To lock an indoor switch box OFF, a padlock with a 6 mm shackle passes through a 10 mm hole in the handle's grip and through this fixed part behind it, which must hold if somebody pulls 160 N at 130 mm from the handle's axis, or 237 N at the padlock. Measured from that axis toward the door and to the side where the handle goes ON, the grip's hole lies at 87.8 and -3.3 mm, and its inner face is 42.5 mm out from the end wall; nearer the axis, the handle's cranked middle sweeps a radius of 38.3 mm close to the wall. Two soft 6 mm tails of the handle's stop posts come out through the wall at 60.6/42.1 and 51.9/-25.3 mm, a rivet end 6 mm across stands out at 60/0, and 2,000 are needed a year.

The padlock's pull runs sideways, along the wall, 39 mm out from it: 237 x 39 = 9,200 N mm. I stand the web so that it takes this edgewise. Even at its narrow 49 mm width, 2.5 mm sheet then has 1,000 mm³ and sees 9 MPa in bending; the same strip lying flat would have 51 mm³ and see 180 MPa. The hole also stands 14.8 mm beyond the middle of the web's sheet, so the pull twists the web with 237 x 14.8 = 3,500 N mm. That gives 34 MPa in shear, far more than the bending does. Mild DC01 yields at 140 MPa or more, about 80 MPa in shear, and is therefore enough, laser cut with two bends and zinc plated.

The foot lies on the wall and starts 40 mm from the handle's axis, just outside the handle's 38.3 mm sweep. It is 88 mm wide to take in both post tails, 68 mm apart, so the handle's stops also fix the bracket and no screws can be undone from outside. An 8 mm hole clears the rivet end between them.

The lip ends 2.5 mm behind the grip. Its 10 mm hole matches the handle's, which leaves a 6 mm shackle some room for misalignment.

CAD program (OpenSCAD, mm):

```openscad
// Lockout bracket. y runs from the handle's axis toward the door, z from it to the ON side.
// x = 0 is the middle of the box: the end wall's outer face is at x = -178, and out is toward -x.

$fn = 96;

BRACKET_T = 2.5;
END_X = 175.5;
WALL_X = END_X + BRACKET_T;
HANDLE_X = -181;
HANDLE_RISE = 39.5;
HANDLE_ANGLE = -10;
PADLOCK = [87, 12];
FORK_R = 113;
ARM_R = 57;
SWING = 20;  // half the travel of the U-shaped lever that the handle swings inside the box
TURN = asin(FORK_R / ARM_R * sin(SWING));  // half the handle's travel
PIN_TAIL = 6;
GUIDE_RIVET_R = 60;
ARM_W = 22;
ARM_L = 72;
SPOKE_W = 18;
SPOKE_ON = -40;
POST_D = 10;
LOCKOUT_RIVETS = [polar((ARM_W + POST_D) / 2, -TURN, polar(ARM_L, 90 - TURN)),  // their shoulders are the handle's OFF and ON stops
                  polar((SPOKE_W + POST_D) / 2, SPOKE_ON + 90, polar(56, SPOKE_ON))];
BEND_R = 2;  // inside
eps = 0.1;

x0 = -WALL_X - BRACKET_T / 2;
x1 = HANDLE_X - HANDLE_RISE + 2.5 + BRACKET_T / 2;
eye = polar(PADLOCK[0], HANDLE_ANGLE, polar(PADLOCK[1], HANDLE_ANGLE + 90));

function polar(r, angle, centre = [0, 0]) = centre + r * [cos(angle), sin(angle)];

function arc(r, centre, start, end, steps = 24) =
    [for (i = [0:steps]) polar(r, start + (end - start) * i / steps, centre)];

module discs(d, centres) {
    for (c = centres) translate(c) circle(d = d);
}

// The sheet's section, from the wall flange over the web to the padlock flange.
module section() {
    t = BRACKET_T;
    m = BEND_R + t / 2;
    c0 = [x0 - m, 73 - m];
    c1 = [x1 + m, 73 + m];
    polygon(concat(
        [[x0 + t / 2, 40]],
        arc(BEND_R + t, c0, 0, 90),
        arc(BEND_R, c1, 270, 180),
        [[x1 + t / 2, 100], [x1 - t / 2, 100]],
        arc(BEND_R + t, c1, 180, 270),
        arc(BEND_R, c0, 90, 0),
        [[x0 - t / 2, 40]]
    ));
}

// the padlock loads its web edgewise
module bracket() {
    difference() {
        translate([0, 0, -36]) linear_extrude(52 + 36) section();
        rotate([90, 0, 0]) linear_extrude(300, center = true)
            polygon([[x0 - 12, 52], [x1 + 12, 13], [x1 - 5, 13],
                     [x1 - 5, 52 + eps], [x0 - 12, 52 + eps]]);
        rotate([90, 0, 90]) translate([0, 0, -300]) linear_extrude(300) {
            discs(10, [eye]);
            discs(8, [[GUIDE_RIVET_R, 0]]);
            discs(PIN_TAIL + 0.1, LOCKOUT_RIVETS);
        }
    }
}

bracket();
```
